- Visible lower half of a delivery robot's cargo door, flush with the white body.
- Datum: floor under the body's middle, y rearward, z up, mm.
- Body shell: front at y −200 (z 520), −186 (z 615), −176 (z 708), rounding back toward the sides.
- Doorway: ±161 at z 454, ±164 at z 720; its lower edge lies at z 440 in the middle and about 452 at the sides.
- Above, a lit strip starts at z 708. In its middle a lozenge dips to z 694, about 100 wide at the top.
- Inner door panel: screw seats for 3.5 mm thread-forming screws at x ±85, at (y −178, z 490) and (y −160, z 670).
- The door swings 105 degrees about an upright axis at (165, −121.5), and its edges must pass the jambs.
- Pushed by hands and luggage; 2,000 a year.

The skin continues the shell's curve, so it is moulded, in white ABS with a 3 mm wall.

The hinge axis lies well behind the surface, so the door's side edge sweeps toward the jamb as it turns. I do two things about that. The side gaps are 4 mm, while the foot has 2 mm. And the last 3 mm or so of each side edge is thinned from behind, to about 1 mm, along a line that follows the shell, so the edge has less depth to swing past the jamb. From the front nothing shows.

Four bosses grow back from the skin to the inner panel's seats. They are 7.5 mm across at the tip, with a pilot of about 2.8 mm for the 3.5 mm screws, and drafted. They draw in the same direction as the skin, so the tool needs no slide. But at the foot their walls are up to 2.7 mm thick, about 90% of the skin's 3 mm, where about 60% is the usual limit: on a plain skin, four sink marks would show on the white face. So a ring groove 1 mm deep and 2 mm wide goes into the back of the skin round each foot, and the pilot runs 1 mm into the skin, so that 2 mm of skin is left at both places. The largest ball that fits into the plastic at a foot is then 2 + 2.7² / (4 × 2) = 2.9 mm across, where a plain skin would give 3 + 2.7² / (4 × 3) = 3.6 mm. That is no thicker than the 3 mm skin around it.

The upper edge follows the lit strip and its lozenge. The gate is at the lower edge, where its mark is hardest to see.

The model, in CadQuery:

```python
"""Lower door skin."""

import math
import cadquery as cq

WALL = 3
LOWER = ((424.5, 213, 217, 209, 2.55), (520, 204, 200, 189, 2.95), (615, 196, 186, 172, 3.5), (708, 190, 176, 160, 4.1), (740, 188, 173, 156.5, 4.3))
BAND_LOW, BAND_HIGH = 708, 732
WAIST = (BAND_LOW + BAND_HIGH) / 2
DOOR = ((72, 442), (157, 454), (160, WAIST))  # half outline
DOOR_BEVEL = ((-169, 440), (-161.4, 520), (-157.5, 570), (-154.5, 615), (-149.6, 704), (-149.9, 736))
OVAL = ((10, 26), (58, 9))
BOSS_D, PILOT = 7.5, 2.8  # for 3.5 mm thread-forming screws
GROOVE_DEEP, GROOVE_W = 1, 2  # round each boss's foot, against sink marks; the pilot runs as deep into the skin
DOOR_WELLS = ((490, -178), (670, -160))  # height, and where the skin's boss ends
DOOR_WELL_X = 85
BOSS_LENGTH = 30
FRONT, BACK = (0, -1, 0), (0, 1, 0)
SIDES = (-1, 1)


def slope(degrees):
    return math.tan(math.radians(degrees))


def outline(row, inset=0.0):
    """The closed curve of a row, moved inward by inset."""
    z, half, front, back, n = row
    deep, points = (front + back) / 2, []
    for k in range(48):
        c, s = math.cos(math.radians(45 + 7.5 * k)), math.sin(math.radians(45 + 7.5 * k))
        r = (abs(c) ** n + abs(s) ** n) ** (-1 / n)
        normal = cq.Vector(math.copysign(abs(c) ** (n - 1), c) / half, math.copysign(abs(s) ** (n - 1), s) / deep, 0).normalized()
        points.append(cq.Vector(half * r * c, deep * r * s + (back - front) / 2, z) - normal * inset)
    return cq.Wire.assembleEdges([cq.Edge.makeSpline(points, periodic=True, parameters=list(range(49)))])


def body(inset=0.0):
    """The solid that flows through the rows of the lower shell."""
    return cq.Workplane(obj=cq.Solid.makeLoft([outline(row, inset) for row in LOWER]))


def figure(points, radius):
    """A front view with round corners, completed across x = 0 and carried out through the front of the robot."""
    return (
        cq.Workplane("XZ", origin=(0, -110, 0))
        .polyline([*points, *((-x, z) for x, z in points[::-1])])
        .close()
        .extrude(200)
        .edges("|Y")
        .fillet(radius)
    )


def well_cones(d, draft, way, start=0):
    """A drafted cone at each screw, from start behind or before the boss's free end."""
    return cq.Workplane(
        obj=cq.Compound.makeCompound(
            [
                cq.Solid.makeCone(
                    d / 2,
                    d / 2 + BOSS_LENGTH * slope(draft),
                    BOSS_LENGTH,
                    cq.Vector(side * DOOR_WELL_X, y + start, z),
                    cq.Vector(*way),
                )
                for z, y in DOOR_WELLS
                for side in SIDES
            ]
        )
    )


# front view of the lower skin, below the band and its lozenge
lozenge = figure([*((x, WAIST - z) for x, z in OVAL), *((x, WAIST + z) for x, z in OVAL[::-1])], 6)
band = cq.Workplane("XY", origin=(0, -210, WAIST)).box(400, 220, BAND_HIGH - BAND_LOW)
field = figure(DOOR, 6).cut(band).cut(lozenge)

# the space behind the skin, with the grooves, which open backward
grooves = well_cones(BOSS_D + 2 * GROOVE_W, 0.6, BACK, -BOSS_LENGTH).intersect(body(WALL - GROOVE_DEEP))
bosses = well_cones(BOSS_D, 0.6, FRONT).cut(well_cones(PILOT + 0.1, -0.55, FRONT))
hollow = grooves.union(body(WALL)).cut(bosses)

skin = body().intersect(field).cut(hollow)

# bevel along both sides
for x in (140, -170):
    bevel = (
        cq.Workplane("YZ", origin=(x, 0, 0))
        .polyline([(-100, DOOR_BEVEL[0][1]), (-100, DOOR_BEVEL[-1][1]), *DOOR_BEVEL[::-1]])
        .close()
        .extrude(30)
    )
    skin = skin.cut(bevel)

result = skin
```
